- Holds one LP-E6 camera battery on the back of a motorised camera head; 2,400 a year.
- Datum: centre of the underside, z outward. The pack is laid in, then slid 6 mm toward -x.
- Pack: 56.8 x 38.4 mm. L-shaped slots in its long sides admit hooks 4 mm long at x = -16 and 12, between 2 and 3.2 mm above its base.
- Contacts: two bronze blades, 0.8 thick, at y = ±9, from x = -31 to -25.6 and 3 mm high. Their tails, 2.4 wide, go down through the floor at x = -26.8.
- Seat: a metal recess, 66.4 x 42.4 for this piece and 5.6 deep. Two pockets in it, 2.1 deep and 14.2 wide, run from x = -23 to 1 and from 4.3 to 31.4. M2 threads at (-12, -13) and (20, 13). Holes of 5 mm at (-26.8, ±9) let the tails through, clear of the metal.
- The pack must stay in with the head in any attitude, and come out with one thumb.

Hooks, a spring latch and two insulated contacts in one thin piece call for a moulding, and PC-ABS is tough enough for the latch. The blades are moulded into the 1.8 mm floor, which grips them without screws.

Outside it is 66 x 42 x 5 mm, with 1.6 mm walls and 1 deg of draft. Four lugs, 1.2 mm thick, reach into the pack's slots. The floor has a window under each lug, so the mould's core forms its underside and no slides are needed.

The latch is a tongue cut from the floor, 26 x 12 mm. Its square nose stands 1.5 mm high behind the pack, so a pull can't cam it down; only a thumb frees it. The pack presses on the nose's face, 21.3 mm from the tongue's root. At that travel the strain at the root is 1.5 x 1.8 x 1.5 / 21.3² = 0.9%, which PC-ABS bears many times. The gate can sit on the underside, over the free pocket.

The model, in CadQuery:

```python
"""Battery bay. The pack is laid in over four lugs, and slid toward -X onto the blades. The latch's square nose rises behind it, and frees it only when pressed down, with 5 N."""

import math
import cadquery as cq

CLEARANCE = {2: 2.2, 2.5: 2.7, 3: 3.4, 4: 4.5}
COUNTERSINK = 2.24
PACK_L, PACK_W, PACK_SLIDE, PACK_PLAY = 56.8, 38.4, 6, 0.2
BAY_H, BAY_R, BAY_WALL, BAY_FLOOR, BAY_DRAFT = 5, 3.5, 1.6, 1.8, 1
BAY_L, BAY_W = PACK_L + PACK_SLIDE + 2 * BAY_WALL, PACK_W + 2 * PACK_PLAY + 2 * BAY_WALL
BAY_ROOT_R = 0.5
BAY_SCREWS = [(-12, -13), (20, 13)]
LUG_X, LUG_L, LUG_W, LUG_T = (-16, 12), 4, 1.4, 1.2  # they enter the L-shaped slots in the pack's sides
PRONG_OVER, SHUT_OFF = 0.7, 4  # the window under a lug is larger than the lug, and leans where steel shuts on steel
LATCH_L, LATCH_W, LATCH_GAP, LATCH_NOSE = 26, 12, 1.1, 1.5
LATCH_FACE, LATCH_TIP = (PACK_L - PACK_SLIDE) / 2 + PACK_PLAY, (PACK_L + PACK_SLIDE) / 2 - LATCH_GAP
BLADE_T = 0.8
BLADE_L = 5.4
BLADE_H = 3
TAIL_W = 2.4
TAIL_L = 6.8
TAIL_WAIST = 1.6
BLADES = [(-LATCH_FACE - TAIL_W / 2, y) for y in (-9, 9)]


def level(z):
    return cq.Workplane("XY", origin=(0, 0, z))


def rounded(length, width, r):
    return cq.Sketch().rect(length, width).vertices().fillet(r)


LUG_Y = BAY_W / 2 - BAY_WALL - LUG_W / 2
LUGS = [(x, side * LUG_Y) for x in LUG_X for side in (-1, 1)]


def prong():
    """What the mould's core takes from under a lug."""
    return cq.Workplane("XY").rect(LUG_L + PRONG_OVER, LUG_W + PRONG_OVER).extrude(BAY_H - LUG_T, taper=SHUT_OFF)


def make_battery_blade():
    """Flat: the blade stands above Y = 0, the solder tail below; the bay's floor is moulded round the tail's waist."""
    half = TAIL_W / 2
    notches = (
        cq.Workplane("XY")
        .pushPoints([(-half, -BAY_FLOOR / 2), (half, -BAY_FLOOR / 2)])
        .rect(TAIL_W - TAIL_WAIST, BAY_FLOOR / 2)
        .extrude(BLADE_T)
    )
    return (
        cq.Workplane("XY")
        .polyline([(-half, -TAIL_L), (half, -TAIL_L), (half, BLADE_H - 1), (half - 1, BLADE_H), (half - BLADE_L, BLADE_H), (half - BLADE_L, 0), (-half, 0)])
        .close()
        .extrude(BLADE_T)
        .cut(notches)
    )


BLADE_PLACES = [cq.Plane((x, y + BLADE_T / 2, BAY_FLOOR), (1, 0, 0), (0, -1, 0)).location for x, y in BLADES]

steel, blade = prong().val(), make_battery_blade().val()

pocket = (
    level(BAY_FLOOR)
    .placeSketch(rounded(BAY_L - 2 * BAY_WALL, BAY_W - 2 * BAY_WALL, BAY_R - BAY_WALL))
    .extrude(BAY_H - BAY_FLOOR, taper=-BAY_DRAFT)
)
bay = (
    cq.Workplane("XY")
    .placeSketch(rounded(BAY_L, BAY_W, BAY_R))
    .extrude(BAY_H, taper=BAY_DRAFT)
    .cut(pocket)
    .edges(cq.selectors.BoxSelector((-BAY_L, -BAY_W, BAY_FLOOR - 0.1), (BAY_L, BAY_W, BAY_FLOOR + 0.1)))
    .fillet(BAY_ROOT_R)
)

lugs = (
    level(BAY_H - LUG_T)
    .pushPoints([(x, y + math.copysign(0.2, y)) for x, y in LUGS])
    .box(LUG_L, LUG_W + 0.4, LUG_T, centered=(True, True, False))
)
bay = bay.union(lugs)
for x, y in LUGS:
    bay = bay.cut(steel.moved(cq.Location((x, y, 0))))

latch = cq.Workplane("XY", origin=(LATCH_TIP - LATCH_L, 0, 0))
gap = (
    latch.box(LATCH_L + LATCH_GAP, LATCH_W + 2 * LATCH_GAP, BAY_FLOOR + BAY_ROOT_R, centered=(False, True, False), combine=False)
    .cut(latch.box(LATCH_L, LATCH_W, BAY_FLOOR + BAY_ROOT_R, centered=(False, True, False), combine=False))
    .edges("|Z and <X")
    .fillet(BAY_ROOT_R)
)
nose = cq.Workplane("XY", origin=(LATCH_FACE, 0, BAY_FLOOR)).box(
    LATCH_TIP - LATCH_FACE, LATCH_W, LATCH_NOSE, centered=(False, True, False)
)
bay = bay.cut(gap).union(nose)

for place in BLADE_PLACES:
    bay = bay.cut(blade.moved(place))

result = (
    bay.copyWorkplane(level(BAY_FLOOR))
    .pushPoints(BAY_SCREWS)
    .cskHole(CLEARANCE[2], COUNTERSINK * 2, 90, depth=BAY_FLOOR)
)
```
